Please design the body tube of a small servo motor. It carries the stator and joins the two ends. Datum: rear face z = 0, front face z = 82.1, shaft axis central.

- Stator: steel, 62.08 mm across, z 14 to 65. It mustn't turn under 4.74 N m, even at 100 C. A 3 x 6 mm pin at y = 8, z = 61 enters its groove, whose floor is at x = 28.5. The insulation behind it is 60.05 mm across.
- End pieces: spigots 61.97 mm (front) and 60.97 mm (rear), 4.4 mm long, with O-rings; 3 mm dowels at (30, 17), 4 mm deep.
- Screws: M4 from the front at (30, -17.5) and its quarter turns, 7.4 mm in; M3 from the rear at (±30, ±30), 6.3 mm in.
- Mounting: M5 socket screws at (±26.5, ±26.5) point forwards out of the front face; leave room for heads and key.

Room: 80 mm square. We need 6,000 a year.

The section is constant apart from the screw room, so I extrude it in 6063-T6 as a 70 mm square and bore it: 62 mm for the stator and front spigot, 61 mm behind. The step at z = 14 stops the stator.

An M5 head reaches in to 33.25 mm from the axis. Scoops of 9 mm radius, 40.8 mm deep, clear heads and key and leave 2 mm of wall. The M3 holes run up into the scoop floors.

The shrink fit is 0.08 mm. At 100 C aluminium outgrows steel by 62 x 80 x 0.000011 = 0.055 mm, and I won't strain the 2 mm walls with more. So a band 15 mm long and 0.1 mm deep, behind the scoops, holds epoxy; 4.74 N m shears it at about 0.05 MPa. Ramps at both mouths lead the O-rings in. Two opposite sides also have two shallow grooves each. The outside is painted.

The part in CadQuery (millimetres):

```python
"""Housing."""

import cadquery as cq

SQUARE, CORNER_R = 70, 7
MOUNT_Z = 140.1
FLANGE_T = 9
HOUSING_Z = 49
FLANGE_Z = MOUNT_Z - FLANGE_T
HOUSING_H = FLANGE_Z - HOUSING_Z
PITCH = {2: 0.4, 2.5: 0.45, 3: 0.5, 4: 0.7}
DRILL_POINT = 0.3  # length of a 118 degree point, in diameters
FLANGE_SCREW_AT = (30, -17.5)
FLANGE_TAP = (4, 9, 11.5)  # thread, tapped depth, drilled depth
DOWEL_AT = (30, 17)
DOWEL_TIGHT = 2.98
DOWEL_DEPTH = 5.5
SCOOP_R, SCOOP_AT, SCOOP_DEPTH, SCOOP_BLEND, TIE_AT = 9, 29.7, 40.8, 0.5, 30
GROOVE_PITCH, GROOVE_W, GROOVE_FLOOR_W, GROOVE_DEPTH, GROOVE_R = 23.6, 7, 5.6, 1.6, 0.5
STATOR_SEAT_D, REAR_REGISTER_D = 62, 61
SEAL_RAMP = (0.35, 0.9)  # 21 degree lead-in for the O-rings: radial rise, length
BOND_Z, BOND_L, BOND_DEPTH, BOND_RAMP = 70, 15, 0.1, 0.5
TIE_TAP_DEPTH = 8
STACK_Z = 63
NOTCH_AT = (28.5, 8)
STATOR_PIN_Z = 110


def four_turns(x, y):
    return [(x, y), (-y, x), (-x, -y), (y, -x)]


def four_corners(x, y):
    return [(x, y), (-x, y), (-x, -y), (x, -y)]


FLANGE_SCREWS = four_turns(*FLANGE_SCREW_AT)
TIE_SCREWS = four_corners(TIE_AT, TIE_AT)


def turned_piece(points):
    """A round piece about z, from the (radius, z) corners of its half section."""
    return cq.Workplane("XZ").polyline(points).close().revolve(360, (0, 0, 0), (0, 1, 0))


def drilled_hole(d, depth):
    """A blind hole, down from z = 0."""
    return turned_piece([(0, 0), (d / 2, 0), (d / 2, -depth), (0, -depth - DRILL_POINT * d)])


def tapped_hole(d, depth, drilled):
    return drilled_hole(d - PITCH[d], drilled).union(cq.Workplane("XY").circle(d / 2).extrude(-depth))


STACK_SHOULDER = STACK_Z - HOUSING_Z
BOND_FOOT = BOND_Z - HOUSING_Z
BOND_BAND = [(STATOR_SEAT_D / 2, BOND_FOOT + BOND_L + BOND_RAMP), (STATOR_SEAT_D / 2 + BOND_DEPTH, BOND_FOOT + BOND_L),
             (STATOR_SEAT_D / 2 + BOND_DEPTH, BOND_FOOT), (STATOR_SEAT_D / 2, BOND_FOOT - BOND_RAMP)]
HOUSING_BORE = [(STATOR_SEAT_D / 2 + SEAL_RAMP[0], HOUSING_H), (STATOR_SEAT_D / 2, HOUSING_H - SEAL_RAMP[1]),
                *BOND_BAND, (STATOR_SEAT_D / 2, STACK_SHOULDER),
                (REAR_REGISTER_D / 2, STACK_SHOULDER), (REAR_REGISTER_D / 2, SEAL_RAMP[1]), (REAR_REGISTER_D / 2 + SEAL_RAMP[0], 0)]


def housing_extrusion():
    """The extrusion: two grooves in the +y side and two in the -y side, and solid corners."""
    half, floor = SQUARE / 2, SQUARE / 2 - GROOVE_DEPTH
    groove = (
        cq.Workplane("XY")
        .polyline([(-GROOVE_FLOOR_W / 2, floor), (GROOVE_FLOOR_W / 2, floor), (GROOVE_W / 2, half), (-GROOVE_W / 2, half)])
        .close()
        .extrude(HOUSING_H)
    )
    grooves = groove.translate((-GROOVE_PITCH / 2, 0, 0)).union(groove.translate((GROOVE_PITCH / 2, 0, 0)))
    return (
        cq.Workplane("XY")
        .rect(SQUARE, SQUARE)
        .extrude(HOUSING_H)
        .edges("|Z")
        .fillet(CORNER_R)
        .cut(grooves)
        .cut(grooves.mirror("XZ"))
        .edges("|Z")
        .edges(cq.selectors.BoxSelector((-GROOVE_PITCH, -SQUARE, 0), (GROOVE_PITCH, SQUARE, HOUSING_H)))
        .fillet(GROOVE_R)
    )


scoop = cq.Workplane("XY").circle(SCOOP_R).extrude(-SCOOP_DEPTH).faces("<Z").edges().fillet(SCOOP_BLEND)

housing = housing_extrusion().cut(turned_piece([(0, HOUSING_H), *HOUSING_BORE, (0, 0)]))
for x, y in four_corners(SCOOP_AT, SCOOP_AT):  # room for the heads of ISO 4762 M5 mounting screws
    housing = housing.cut(scoop.translate((x, y, HOUSING_H)))
for x, y in FLANGE_SCREWS:
    housing = housing.cut(tapped_hole(*FLANGE_TAP).translate((x, y, HOUSING_H)))

tie_drills = cq.Workplane("XY").pushPoints(TIE_SCREWS).circle((3 - PITCH[3]) / 2).extrude(HOUSING_H)
tie_threads = cq.Workplane("XY").pushPoints(TIE_SCREWS).circle(3 / 2).extrude(TIE_TAP_DEPTH)
housing = housing.cut(tie_drills).cut(tie_threads)

dowel_hole = drilled_hole(DOWEL_TIGHT, DOWEL_DEPTH)
housing = housing.cut(dowel_hole.translate((*DOWEL_AT, HOUSING_H)))
housing = housing.cut(dowel_hole.rotate((0, 0, 0), (1, 0, 0), 180).translate((*DOWEL_AT, 0)))

notch = (
    cq.Workplane("YZ", origin=(*NOTCH_AT, STATOR_PIN_Z - HOUSING_Z))
    .circle(DOWEL_TIGHT / 2)
    .extrude(SQUARE / 2)
)
housing = housing.cut(notch)

result = housing
```
